- Three nested compression springs push on this disc, and a rod through its middle pulls it against them.
- Datum: the rod's shoulder, z = 0, springs on the + side.
- Rod: 45 mm across, stepping down to an M30 × 2 stud behind the shoulder. A nut 46 mm across flats takes the load at z = −22.
- Outer spring: 244 mm outside, 200 mm inside, its end at z = −5, 12 kN.
- Middle spring: 190 / 154 mm, at z = 0, 9.5 kN.
- Inner spring: 144 / 116 mm, at z = 5, 6 kN.
- The springs must stay centred, since only 5 mm separates one from the next.
- The disc enters its housing through a 248 mm opening.
- 2,500 a year; greased, enclosed.

The disc has to centre three springs and bend little round one nut. I turn it from a sawn disc of C45 to 245 mm across, which leaves 1.5 mm all round in the opening.

Three steps face the springs. Their diameters are 196, 150 and 112 mm, each 4 mm under the inside of its spring. That leaves 2 mm of play all round, less than the 5 mm between springs.

The total of 27.5 kN acts at a mean radius of 92 mm. Round the nut, at 23 mm, the disc is 22 mm thick. Taken as separate wedges with no help from the hoop, the stress is 6 × 27,500 × 69 / (2π × 23 × 22²) = about 160 MPa, which C45 bears. Towards the rim the moment falls, so the back is coned and the edge is 11 mm thick.

CAD program (CadQuery, mm):

```python
"""Piston. Its three steps centre the springs."""

import cadquery as cq

STOCK = 3  # left on castings for machining
MOUTH_R = 127
PISTON_T = 22
SPRINGS = {"outer": (244, 22, 7.5, 5), "inner": (190, 18, 9.5, 0), "core": (144, 14, 12.5, -5)}  # outside, wire, active coils, how far its seat on the piston is set back

r, rim, core = MOUTH_R - STOCK - 1.5, -SPRINGS["outer"][3], -SPRINGS["core"][3]

result = (
    cq.Workplane("XZ")
    .polyline([
        (15.1, -PISTON_T), (60, -PISTON_T), (r, rim - 11), (r, rim - 0.5), (r - 0.5, rim),
        (98, rim), (98, -1), (97, 0), (75, 0),
        (75, core - 1), (74, core), (56, core),
        (56, 11), (54, 13), (40, 13), (40, 0), (15.1, 0),
    ])
    .close()
    .revolve(360, (0, 0, 0), (0, 1, 0))
)
```
